- Gull-wing door over the left side of a mower's engine bay. Opens 75 degrees by hand for daily checks, and lets cooling air in.
- Datum: x forward from the rear hinge, y outward from the machine's middle, z up from the sill.
- Two hinges at x = 0 and 440, axis at y = 105, z = 541. Each door leaf has two M6 studs at y = 130, 18 mm either side of the hinge's middle.
- Roof: edge at y = 102, top at z = 535.
- Front hoop's face at x = 652. Rear hoop's face at x = 17 at the sill, leaning back 15 degrees; its foot reaches x = 70, z = 19. Both turn in with 175 mm outside radius about y = 190, z = 370, and must stand proud.
- Sill skirt: outer face at y = 355, top edge at z = 18; the shut door rests on it.
- A gas strut pushes with 300 N at x = 636, under the top.
- Push-in handle, opening 80 × 32 mm; cam lock, 19 mm.
- A steel screen with 5 mm slots is welded inside, over the air openings; it keeps hands and chaff out.
- Outdoors, vibration. 150 a year.

The door is side, shoulder and top in one sheet of 2 mm DC01, which rolls and folds without cracking. A press tool wouldn't pay at 150 a year. The blank is laser-cut with its openings, the shoulder is rolled, and the top edge is folded.

The outside lies at y = 357, so the inside rests on the skirt. The shoulder's outside radius is 167 mm about the hoops' own axis, which leaves the hoops about 8 mm proud. Front and rear edges keep 4 mm from the hoops, and the lower edge steps up 26 mm over the rear hoop's foot.

The strut pushes almost 200 mm ahead of the front hinge, where a flat 2 mm top would bend. So the top edge is folded down 35 mm along the hinge side and carries the thrust back to the hinges.

Four windows with 5 mm corners let the air in. The sheet between them ties sill to shoulder. The handle and lock openings sit low, where the cam reaches behind the skirt.

The model, in CadQuery:

```python
"""Left door. Here z runs up from the ground, and the sill is at z = 562."""

import math
import cadquery as cq

CLEAR = {4: 4.5, 6: 6.6, 8: 9, 10: 11, 12: 13.5, 14: 15.5, 16: 17.5, 20: 22}  # clearance holes


def tan(angle):
    return math.tan(math.radians(angle))


DECK_Z = 380
SHELF_Z = 562
HOOP = 50
FOOT_T = 10
FRONT_HOOP = (677, DECK_Z + FOOT_T)
REAR_HOOP = (-8, 560)
LEAN = 15
BODY_Y = 357
ROOF_Z = 1097
SHOULDER_R = 165
PANEL_T = 2
SEAM = 4
HINGE_Y = 105
HINGE_X = (0, 440)
HINGE_STUDS = [(-18, 25), (18, 25)]
PANEL_FLANGE = 35  # roof and doors are folded down along the hinges, and carry the gas struts' thrust there
DOOR_WINDOWS = [[(25, 918), (45, 836), (230, 836), (210, 918)], [(62, 787), (82, 706), (270, 706), (248, 787)],
                [(262, 920), (322, 703), (442, 672), (377, 920)], [(422, 920), (503, 650), (580, 620), (580, 920)]]
HANDLE = (328, 640)
HANDLE_SIZE = (80, 32)
LOCK = (328, 597)


def sheet(faces, t):
    """Sheet on the inner side of a body's faces, its edges square to them."""
    parts = [cq.Solid.makeSolid(face.thicken(-t).Shells()[0]) for face in faces]
    return cq.Workplane(obj=parts[0].fuse(*parts[1:]).clean())


def beside_rear_hoop(z, s):
    """The x of a panel's edge at the height z, ahead of the rear hoop (1) or behind it (-1)."""
    return REAR_HOOP[0] - (z - REAR_HOOP[1]) * tan(LEAN) + s * (HOOP / 2 / math.cos(math.radians(LEAN)) + SEAM)


front, top = FRONT_HOOP[0] - HOOP / 2 - SEAM, ROOF_Z + 10
edge = (
    cq.Workplane("XZ")
    .polyline([(beside_rear_hoop(588, 1), 588), (92, 588), (100, SHELF_Z), (front, SHELF_Z),
               (front, top), (beside_rear_hoop(top, 1), top)])
    .close()
    .extrude(-1000)
)

# side, shoulder, top and flange of the body, as the outside of a block
body = (
    cq.Workplane("YZ", origin=(-200, 0, 0))
    .polyline([(BODY_Y, 500), (BODY_Y, ROOF_Z), (HINGE_Y + 3, ROOF_Z), (HINGE_Y + 3, ROOF_Z - PANEL_FLANGE)])
    .close()
    .extrude(900)
    .edges(">Y and >Z").fillet(SHOULDER_R + PANEL_T)
    .edges("<Y and >Z").fillet(2 * PANEL_T)
    .intersect(edge)
)
door = sheet(body.faces(">Y or >Z or <Y or %CYLINDER").vals(), PANEL_T)

side = cq.Workplane("XZ", origin=(0, BODY_Y, 0))
for window in DOOR_WINDOWS:
    door = door.cut(side.polyline(window).close().extrude(PANEL_T).edges("|Y").fillet(5))
door = door.cut(side.center(*HANDLE).rect(*HANDLE_SIZE).extrude(PANEL_T).edges("|Y").fillet(3))
door = door.cut(side.center(*LOCK).circle(9.6).extrude(PANEL_T))

studs = [(x + u, HINGE_Y + v) for x in HINGE_X for u, v in HINGE_STUDS]
door = door.cut(
    cq.Workplane("XY", origin=(0, 0, ROOF_Z)).pushPoints(studs).circle(CLEAR[6] / 2).extrude(-PANEL_T)
)

result = door
```
